In a spinning reel the crank turns this gear, which drives the rotor's pinion at a right angle. Datum: gear axis z, toward the crank, with zero at the pinion axis's height.
- Pinion: 9 teeth, module 0.6, 45° helix, tip radius 4.87 mm; its axis passes 8 mm beside the gear's. It must turn about five times per crank turn.
- Two bearings with 8 mm bores, inner faces at z 6.5 and −8.7; a shim of 0.1–0.3 mm fits at the lower one.
- Crank axle 4.6 mm square, right through. Hub and cap clamp on the gear's ends, at z 13.5 and −15.
- A small traverse gear, bore 8.1 mm with flats 7.05 apart, sits between z 3.5 and the upper bearing.
- A slider passes 4.4 mm from the axis, above z −3.3.
- Torque 3 N m. Greased. 50,000 a year.

Forty-six teeth on nine give 5.1 turns. Teeth that follow a helical pinion across an offset are curved and hard to cut, but a die makes them at no extra cost, so the gear is cast in zinc in one piece with its shaft.

The flanks run from radius 13.2 to 16.7 mm. The torque puts about 3000 / 15 = 200 N on them, and their strength is to be tested. The disc behind them is 2.6 mm thick. The tips stand at z −3.75, under the slider.

The 8 mm journals are turned, since both bearings run on them. The bore is cored, drilled and broached to 4.7 mm square, which leaves 0.68 mm of wall at its corners. Two flats from z 3.5 upward drive the traverse gear, and their shoulder carries it.

The model, in CadQuery:

```python
"""Face gear."""

from math import radians, tan
import cadquery as cq

GEAR_TEETH = 46
GEAR_R, GEAR_FACE, GEAR_BACK, GEAR_TIP, GEAR_ENDS = 16.8, -5, -7.6, -3.75, (-15, 13.5)
FACE_TOOTH = [(13.2, 0.6, 1.95, 3.3, 4.65), (14.4, -1.4, 0.75, 2.6, 4.9), (15.6, -3.15, -0.35, 1.2, 3.9), (16.7, -4.75, -1.6, -0.5, 2.55)]
GEAR_FLATS = 7
SQUARE = 4.7
WHEEL_Z = 3.5


def gear_flats():
    """Cutters for the two drafted flats on the upper shaft."""
    top = GEAR_ENDS[1] + 1
    x = GEAR_FLATS / 2 - 0.13
    flat = (
        cq.Workplane("XZ")
        .polyline([(x, top), (6, top), (6, WHEEL_Z), (x + (top - WHEEL_Z) * tan(radians(0.5)), WHEEL_Z)])
        .close()
        .extrude(5, both=True)
    )
    return flat.union(flat.rotate((0, 0, 0), (0, 0, 1), 180))


GEAR_JOURNALS = [(3.8, GEAR_ENDS[0]), (4, GEAR_ENDS[0] + 0.2), (4, -8.5), (5.2, -8.5)], [(4.5, -3.6), (4, -3.6), (4, GEAR_ENDS[1] - 0.2), (3.8, GEAR_ENDS[1])]


def face_tooth():
    """One tooth, lofted outwards through its sections."""
    heights = (GEAR_FACE - 0.05, GEAR_TIP, GEAR_TIP, GEAR_FACE - 0.05)
    rims = []
    for r, *angles in FACE_TOOTH:
        middle = sum(angles) / 4
        points = [cq.Vector(r, r * radians(a - middle), z) for a, z in zip(angles, heights)]
        rim = cq.Wire.makePolygon(points, close=True)
        rims.append(rim.rotate(cq.Vector(0, 0, 0), cq.Vector(0, 0, 1), middle))
    return cq.Solid.makeLoft(rims)


def gear_blank(lower, upper):
    """The face gear's disc and teeth on a shaft of these two profiles."""
    disc = (
        cq.Workplane("XZ")
        .polyline([(0, lower[0][1]), *lower, (5.4, GEAR_BACK), (GEAR_R - 0.1, GEAR_BACK), (GEAR_R, GEAR_FACE), (4.55, GEAR_FACE), *upper, (0, upper[-1][1])])
        .close()
        .revolve(360, (0, 0, 0), (0, 1, 0))
    )
    tooth = face_tooth()
    teeth = cq.Workplane("XY").polarArray(0, 0, 360, GEAR_TEETH).eachpoint(lambda loc: tooth.moved(loc))
    return disc.union(teeth).cut(gear_flats())


square = cq.Workplane("XY", origin=(0, 0, -16)).rect(SQUARE, SQUARE).extrude(30)
wheel = gear_blank(*GEAR_JOURNALS).cut(square)

result = wheel
```
